Along each flank of a sweeping robot a longitudinal member carries the side cover and one foot of a roof hoop. Design that member. Its centreline lies at z 173, 328 mm from the machine's middle; x runs to the rear from the drive axle.

- Two 25 mm square outriggers meet its inner face at x 150 and 300.
- The hoop's 25 mm square leg stands on its top, z 185.5, at x -40.
- Its front part rests on a floor plate, top z 160.5, which ends at x -215.
- Round cover posts, 14 mm in diameter, cross it level and square at x -266, 34 and 353, and stay there for good.
- Room from x -390 to 375.
- Loads: 300 N down through the hoop's leg; about 750 N down on the inner end of the post at x 353, on which the rear hood turns, when the open hood bears the full hopper.
- Indoor use, dusty. 300 pieces a year.

The heights of the hoop's foot and the floor plate leave exactly 25 mm, and all the neighbours are 25 mm square. So this is a length of 25 × 25 × 2 square tube in S235, sawn, drilled and coated after welding.

It runs from x -290 to 368, 658 mm, which leaves it 75 mm of bearing on the floor plate and 15 mm behind the last post's axis.

Between the plate's edge at -215 and the outrigger at 150 the hoop's load bends it by 300 × 175 × 190 / 365 = 27 Nm. With W = 1,228 mm³, its round corners counted, that is 22 MPa. Behind the outrigger at 300 the hood's load on the last post bends it by 750 × 53 = 40 Nm, which is 32 MPa, so a 2 mm wall is ample.

The post holes are 14.2 mm and go through both side walls. Each post is then held at two places 25 mm apart and stands square before it's welded. The holes lie at mid-height, where bending stress is lowest.

The model, in build123d:

```python
"""Rail. x is as in the brief; y and z are measured from the tube's own centreline."""

from build123d import *

HALF_WIDTH = 375
TUBE = 25
TUBE_WALL = 2
RAIL_Z = 173
RAIL_X = (-290, 368)
HOOP_X = (-407, -40)
HINGE_X = 353
PANEL_SCREWS = [(HOOP_X[0], 329), (HOOP_X[0], 145), (-266, RAIL_Z), (34, RAIL_Z), (HINGE_X, RAIL_Z)]
POST_HOLE = 14.2


def flank_plane(side, x, z, y=HALF_WIDTH):
    return Plane((x, side * y, z), x_dir=(-side, 0, 0), z_dir=(0, side, 0))


def rod(plane, d, start, end):
    """A cylinder along a plane's normal."""
    return Solid.make_cylinder(d / 2, end - start, plane.offset(start))


def tube_section():
    with BuildSketch() as section:
        RectangleRounded(TUBE, TUBE, 3)
        RectangleRounded(TUBE - 2 * TUBE_WALL, TUBE - 2 * TUBE_WALL, 3 - TUBE_WALL, mode=Mode.SUBTRACT)
    return section.sketch


with BuildPart() as rail:
    extrude(Plane.YZ.offset(RAIL_X[0]) * tube_section(), RAIL_X[1] - RAIL_X[0])
    add([rod(flank_plane(1, x, 0, 0), POST_HOLE, -TUBE, TUBE) for x, _ in PANEL_SCREWS[2:]], mode=Mode.SUBTRACT)

result = rail.part
```
